Sixty times a year we need the foot of a 40 kg welding robot arm, which takes 433 N m of twist or tilt from the first joint down to a flat mounting. Below, the mounting has four M8 threads on a 190 mm circle at 45°, 135° and so on, and two 8 mm dowels on that circle at 70° and 250°; above, no more than 110 mm higher, the 170 mm wide joint has a 105 mm face with a 49.94 mm spigot, ten M5 screws driven from inside on a 72 mm circle at 30° steps (none at 0° and 180°) and a 5 mm dowel at 105°. A supply socket with an M25 × 1.5 thread enters at 180° and reaches 16 mm inside, its wires go up through the joint's hollow middle and need a post with an M3 stud to hold them, and an M4 earth screw is needed inside.

A hollow shell with a wide foot and a narrow top suits a casting. A solid billet of 212 × 96 mm would weigh 9.1 kg, most of it cut away, and 60 a year don't pay for a die. So it is sand-cast A356 round one core, open below, with walls of about 7 mm.

The shell flares from 170 mm at the joint to 212 mm at the foot. The roof is 9 mm thick, and 13 mm under the M5 screws. Drawn to 10 kN each, these hold 540 N m by friction and press about 180 MPa on the roof under their 10 mm washers, so the casting is hardened to T6.

Four scallops leave a 12 mm lip for the M8 screws and let them in from the side, with solid columns behind. Tilt of 433 N m straight over one screw puts 433 / 0.19 = 2.3 kN on the screw opposite.

A boss gives the socket a flat seat and a full thread. Both end faces, the socket's seat, the spigot's bore, the screw holes and the dowel holes are machined, so the casting's own accuracy doesn't matter there. The scallops are milled too: their upright walls, about 70 mm high, have no draft and wouldn't leave the sand. The earth screw goes into the machined pad inside, where no paint insulates it.

The model, in build123d:

```python
"""Base."""

from math import cos, radians, sin
from build123d import *

class Sizes:
    def __init__(self, **sizes):
        vars(self).update(sizes)


UP = (Align.CENTER, Align.CENTER, Align.MIN)
DOWN = (Align.CENTER, Align.CENTER, Align.MAX)
NX = (-1, 0, 0)
NZ = (0, 0, -1)
PITCH = {3: 0.5, 4: 0.7, 5: 0.8, 6: 1.0, 8: 1.25, 12: 1.75}
CLEAR = {3: 3.4, 4: 4.5, 5: 5.5, 6: 6.6, 8: 9, 12: 14}
CAP_HEAD = {3: 5.5, 4: 7, 5: 8.5, 6: 10, 8: 13, 12: 18}
LEAD = 0.5  # lead-in chamfer
WASHERS = {3: (3.2, 7, 0.5), 4: (4.3, 9, 0.8), 5: (5.3, 10, 1), 8: (8.4, 24, 2), 12: (13, 20, 2)}  # ISO 7089; M8: ISO 7093; M12: ISO 7092
BASE_D, BASE_H, BASE_LIP, BASE_WALL, BASE_PCD = 212, 96, 12, 7, 190
BASE_NECK, BASE_SCALLOP, BASE_COLUMN, BASE_DOWELS = 84, 22, 36, (70, 250)
SOCKET_Z, SOCKET_X, SOCKET_BOSS, SOCKET_THREAD = 42, 106, 40, 25
MARK_D, MARK_AT = 2, 4  # a hole on each side of a joint's band: a two-pin gauge in both sets its zero
CAP_SEAT = 12
BOARD_T, BOARD_GAP, RING_T, RING_GAP, BEARING_W = 1.6, 8, 2.5, 1.3, 7
RING_HUB = 7
LINK_ANGLES = [a for a in range(0, 360, 30) if a % 180]  # ten screws hold a link, two more the output flange
DOWEL_ANGLE = 105
BIG_REAR = dict(rear="Large", tail=30, tail_bore=22, key=(4, 12, 2.5), bearing=42, tube=20, tube_bore=17, tube_bearing=27, brake_d=90, brake_t=17, brake_ear=2,
                brake_post=20, post_pcd=82, ring_d=56, control_d=92, power_d=106, power_hole=34, header_r=36, socket_r=32, hub_r=36, coil_r=46)


def module(**sizes):
    """A joint's sizes, with the stations along its axis."""
    j = Sizes(**sizes)
    j.seat = j.flange_t + j.gear_front
    j.shoulder = j.seat + j.carrier_flange
    j.ring_end = j.shoulder + j.ring_l
    j.gear_end = j.seat + j.gear_back
    j.input_end = j.seat + j.input_back
    j.hub_end = j.input_end + j.hub_l
    j.stack_start = j.input_end + j.stack_at
    j.stack_end = j.stack_start + j.stack
    j.wall_start = j.stack_end + j.winding + 2
    j.carrier_end = j.wall_start + BEARING_W + 1
    j.key_z = j.carrier_end + 1 + j.key[1] / 2
    j.control_z = j.carrier_end + j.brake_ear + j.brake_post
    j.rotor_ring_z = j.control_z - RING_GAP - RING_T
    j.shaft_end = j.rotor_ring_z + RING_T
    j.output_ring_z = j.control_z + BOARD_T + RING_GAP
    j.tube_end = j.output_ring_z + RING_HUB + 1
    j.power_z = j.control_z + BOARD_T + BOARD_GAP
    j.post_end = j.power_z + BOARD_T + j.cap_post
    j.length = j.post_end + CAP_SEAT
    return j


LARGE = module(name="Large", d=170, port_d=166, port_z=108, port_x=95, seam=6, cap_low=58, cap_angle=41, nose=24, blend=12,
               wall=5, port_wall=9, pad=13, pilot=50, ring_l=17, flange_t=10, seal=(105, 125, 8), cap_post=30, bus_d=6.6, lead_way=14, sink_back=57, sink_screw=30,
               size=32, gear_d=147, gear_flange=11, gear_pcd=132, m=5, gear_body=115, gear_front=25, gear_back=32.5, gear_bore=36, gear_shaft=44,
               out_d=97, out_pcd=72, input_d=54, input_pcd=45, input_m=4, input_back=39.5, gear_screw=30, tube_screw=25, link_screw=30, flange_screw=16, dowel_l=16,
               carrier_d=122, carrier_flange=4, motor_can=120, motor_d=115, stack=25, stack_at=3.5, winding=6.5, air_d=87, rotor_bore=72, rim=2.8, slots=24, poles=28, hub_l=16,
               life=178, rated=281, peak=433, speed=120, motor_nm=3.9, rpm=2000, amps=15, brake_nm=4, gear_grams=(3060, 900, 400), motor_grams=(549, 370, 367), **BIG_REAR)


def polar(r, angle, z=0):
    return (r * cos(radians(angle)), r * sin(radians(angle)), z)


def circle(pcd, angles, z=0):
    return [polar(pcd / 2, a, z) for a in angles]


def facing(point, out):
    """A place whose z points along out."""
    return Plane(point, z_dir=out).location


def drilled(d, at, out, depth, **more):
    """A set of like holes: their mouths, the way out of them, and their depth."""
    return Sizes(**{**dict(d=d, at=at, out=out, depth=depth, through=True, pitch=0, bore=None, sink=0, ream=False, pointed=False), **more})


def cleared(m, at, out, depth):
    return drilled(CLEAR[m], at, out, depth)


def tapped(m, at, out, depth, through=False, pitch=None):
    return drilled(m, at, out, depth, through=through, pitch=pitch or PITCH[m])


def reamed(d, at, out, depth, **more):
    return drilled(d, at, out, depth, ream=True, **more)


def cut_holes(*sets):
    """Cuts sets of holes in the part that is being built."""
    for h in sets:
        with Locations(*[facing(p, h.out) for p in h.at]):
            if h.pitch and not h.through:  # the tap drill runs three pitches further
                Cylinder((h.d - h.pitch) / 2, h.depth + 3 * h.pitch, align=DOWN, mode=Mode.SUBTRACT)
            Cylinder(h.d / 2, h.depth, align=DOWN, mode=Mode.SUBTRACT)
            if h.bore:
                Cylinder(h.bore[0] / 2, h.bore[1], align=DOWN, mode=Mode.SUBTRACT)
            if h.pointed:
                with Locations((0, 0, -h.depth)):
                    Cone(0, h.d / 2, 0.3 * h.d, align=DOWN, mode=Mode.SUBTRACT)
            if h.sink:
                Cone(h.d / 2, h.sink / 2, (h.sink - h.d) / 2, align=DOWN, mode=Mode.SUBTRACT)


BASE_BOLT_ANGLES = range(45, 360, 90)


def pad_d(j):
    """The raised ring that a link's screws bear on; from M4 they have washers."""
    return j.out_pcd + (WASHERS[j.m][1] if j.m > 3 else CAP_HEAD[j.m]) + 1


def link_holes(j, face):
    """The screw and dowel holes of a face that takes a joint of size j."""
    def on_face(angles):
        return [tuple(face.from_local_coords(p)) for p in circle(j.out_pcd, angles)]

    return [cleared(j.m, on_face(LINK_ANGLES), tuple(face.z_dir), j.pad), reamed(j.m, on_face([DOWEL_ANGLE]), tuple(face.z_dir), j.pad)]


def zero_mark(face, d, z=-MARK_AT):
    return drilled(MARK_D, [tuple(face.from_local_coords((0, d / 2 + LEAD, z)))], tuple(face.y_dir), MARK_D, through=False, pointed=True)


def cut_link_face(j, face):
    with Locations(face):
        Cylinder(j.pilot / 2, j.pad, align=DOWN, mode=Mode.SUBTRACT)
        Cone(j.pilot / 2, j.pilot / 2 + LEAD, LEAD, align=DOWN, mode=Mode.SUBTRACT)
    cut_holes(*link_holes(j, face))


BASE_FACE = Plane.XY.offset(BASE_H)
BASE_BOLTS = cleared(8, circle(BASE_PCD, BASE_BOLT_ANGLES), NZ, BASE_LIP)
BASE_PINS = drilled(8, circle(BASE_PCD, BASE_DOWELS), NZ, 10, through=False, ream=True, pointed=True)
BASE_SOCKET = tapped(SOCKET_THREAD, [(-SOCKET_X, 0, SOCKET_Z)], NX, 24, through=True, pitch=1.5)
BASE_POST, BASE_MARK = tapped(3, [(-LARGE.out_pcd / 2, 0, BASE_H - LARGE.pad)], NZ, 7.5), zero_mark(BASE_FACE, LARGE.d)
BASE_EARTH = tapped(4, [(LARGE.out_pcd / 2, 0, BASE_H - LARGE.pad)], NZ, 7.5)


def base_skin():
    with BuildPart() as skin:
        with BuildSketch(Plane.XZ) as flare:
            Polygon((0, 0), (BASE_D / 2, 0), (BASE_D / 2 - 0.5, BASE_LIP), (LARGE.d / 2 + 0.5, BASE_NECK), (LARGE.d / 2, BASE_H), (0, BASE_H), align=None)
            fillet(flare.vertices().filter_by_position(Axis.Y, BASE_LIP, BASE_NECK), 50)
        revolve(axis=Axis.Z)
        for x, grow in ((SOCKET_X, 0), (LARGE.d / 2 - 10, 8)):  # boss for the supply socket
            with BuildSketch(Plane.YZ.offset(-x)) as boss:
                Trapezoid(SOCKET_BOSS + 4 + 2 * grow, SOCKET_Z + SOCKET_BOSS / 2 + grow, 87, align=(Align.CENTER, Align.MIN))
                fillet(boss.vertices().group_by(Axis.Y)[-1], 14 + grow)
        loft()
    return skin.part


def base_room():
    roof = BASE_H - LARGE.port_wall
    with BuildPart() as room:
        with BuildSketch(Plane.XZ) as half:
            Polygon((0, 0), (BASE_D / 2 - BASE_WALL + 2, 0), (LARGE.d / 2 - BASE_WALL, roof), (pad_d(LARGE) / 2 + 8, roof),
                    (pad_d(LARGE) / 2, BASE_H - LARGE.pad), (0, BASE_H - LARGE.pad), align=None)
            fillet(half.vertices().group_by(Axis.Y)[-1].sort_by(Axis.X)[-1], 6)
        revolve(axis=Axis.Z)
        with Locations(*circle(BASE_PCD, BASE_BOLT_ANGLES)):  # columns behind the scallops
            Cone(BASE_COLUMN / 2 - 2, BASE_COLUMN / 2 + 2, BASE_H, align=UP, mode=Mode.SUBTRACT)
        with Locations(*circle(BASE_PCD, BASE_DOWELS)):
            Cone(10, 14, BASE_H, align=UP, mode=Mode.SUBTRACT)
    return room.part


def base_scallops():
    with BuildSketch(Plane.XY.offset(BASE_LIP)) as scallops:
        with PolarLocations(BASE_PCD / 2 + BASE_SCALLOP / 2 + 2, 4, BASE_BOLT_ANGLES[0]):
            SlotCenterToCenter(BASE_SCALLOP, BASE_SCALLOP)
    return scallops.sketch


with BuildPart() as base:
    add(base_skin())
    add(base_room(), mode=Mode.SUBTRACT)
    extrude(base_scallops(), BASE_H, mode=Mode.SUBTRACT)
    cut_holes(BASE_BOLTS, BASE_PINS, BASE_SOCKET, BASE_POST, BASE_EARTH, BASE_MARK)
    cut_link_face(LARGE, BASE_FACE)

result = base.part
```
